Under the mounting plate of a robot's head, each pincer jaw swings on a post of its own. The jaw is 3.18 mm thick with a 4.0 mm bore, and its upper face runs 18.2 mm below the plate's underside. An M3 countersunk screw comes down through the plate on the pivot axis and reaches 4.9 mm below it. The nut plate under a servo's flange ends 4.5 mm from that axis, so the post has to stay inside this. The jaw must come off downward for service, and may load the post sideways with up to 41 N. Two posts a year, in a dry laboratory.

At the jaw's mid-height 41 N acts 19.8 mm below the plate and tips the post with 0.81 N m. Its foot should be as wide as the room allows: 8 mm across leaves 0.5 mm to the nut plate, and the screw then holds against about 200 N.

The lower end steps down to a 3.96 mm journal, which gives the jaw 0.04 mm of play in its bore. The step is the face it runs against. The journal is 3.33 mm long, so the jaw turns freely with 0.2 mm of end play, 0.05 mm of it the clip's own play in its groove, and a standard E-clip in a 3.2 mm groove keeps it on.

The M3 thread is 7 mm deep, more than the screw needs. Two flats 7 mm apart take a spanner while the screw is tightened from above. I turn the post from 303 stainless bar, which cuts cleanly and gives a smooth journal without plating.

CAD program (build123d, mm):

```python
"""Jaw post; z = 0 is the step that the jaw runs against, and the plate's underside lies POST_L above it."""

from math import radians, tan
from typing import NamedTuple
from build123d import *

class Thread(NamedTuple):
    name: str
    d: float
    pitch: float
    core: float  # tap drill
    clear: float  # clearance drill
    head_d: float  # button head
    head_h: float
    key: float
    sunk_d: float  # flat head
    nut_af: float
    nut_h: float


M3 = Thread("M3", 3.0, 0.5, 2.5, 3.4, 5.7, 1.65, 2.0, 6.7, 5.5, 2.4)
DRILL_ANGLE = 118
LEAD_IN = 0.3
SHEET_T = 1.59
THIN_T = 3.18
PIVOT_D = 4.0
PIVOT_PLAY = 0.04
CLIP_GROOVE = 3.2
CLIP_W = 0.65
CLIP_END = 1.2
UNDER = -SHEET_T - THIN_T
JAW_Z = -23.0
POST_L, POST_TAP, JOURNAL_L = UNDER - JAW_Z, 7.0, THIN_T + 0.15
POST_D, POST_AF, POST_FLAT = 8.0, 7.0, 5.0
BELOW = (Align.CENTER, Align.CENTER, Align.MAX)
ABOVE = (Align.CENTER, Align.CENTER, Align.MIN)


def level(z):
    return Plane.XY.offset(z)


def drill(plane, points, d, depth):
    """Holes that go into the plane."""
    with Locations(*[plane.location * Pos(*p) for p in points]):
        Cylinder(d / 2, depth, align=BELOW, mode=Mode.SUBTRACT)


def tap(plane, points, thread, depth):
    """Blind threads, each with the run-out and point of its core drill."""
    core_depth = depth + 1.6 * thread.pitch
    drill(plane, points, thread.d, depth)
    drill(plane, points, thread.core, core_depth)
    with Locations(*[plane.location * Pos(*p, -core_depth) for p in points]):
        Cone(0, thread.core / 2, thread.core / 2 / tan(radians(DRILL_ANGLE / 2)), align=BELOW, mode=Mode.SUBTRACT)


def outline(*corners):
    """A face through corners (x, y) or (x, y, radius)."""
    if sum(a[0] * b[1] - b[0] * a[1] for a, b in zip(corners, corners[1:] + corners[:1])) < 0:
        corners = corners[::-1]
    with BuildSketch(mode=Mode.PRIVATE) as sketch:
        Polygon(*[c[:2] for c in corners], align=None)
        for c in corners:
            if len(c) > 2:
                fillet(sketch.vertices().sort_by_distance((c[0], c[1], 0))[0], c[2])
    return sketch.sketch


def along(*values):
    return [(v, 0) for v in values]


def clipped_journal(length):
    """A journal from z = 0 down, with the groove for an E-clip beyond its length."""
    r = (PIVOT_D - PIVOT_PLAY) / 2
    end = -length - CLIP_W - CLIP_END
    return [(r, 0), (r, -length), (CLIP_GROOVE / 2, -length), (CLIP_GROOVE / 2, -length - CLIP_W), (r, -length - CLIP_W), (r, end + LEAD_IN), (r - LEAD_IN, end), (0, end)]


with BuildPart() as post:
    with BuildSketch(Plane.XZ):
        add(outline((0, POST_L), (POST_D / 2, POST_L), (POST_D / 2, 0), *clipped_journal(JOURNAL_L)))
    revolve(axis=Axis.Z)
    with Locations(*[(0, j * (POST_AF + POST_D) / 2) for j in (-1, 1)]):  # spanner flats
        Box(POST_D, POST_D, POST_FLAT, align=ABOVE, mode=Mode.SUBTRACT)
    tap(level(POST_L), along(0), M3, POST_TAP)

result = post.part
```
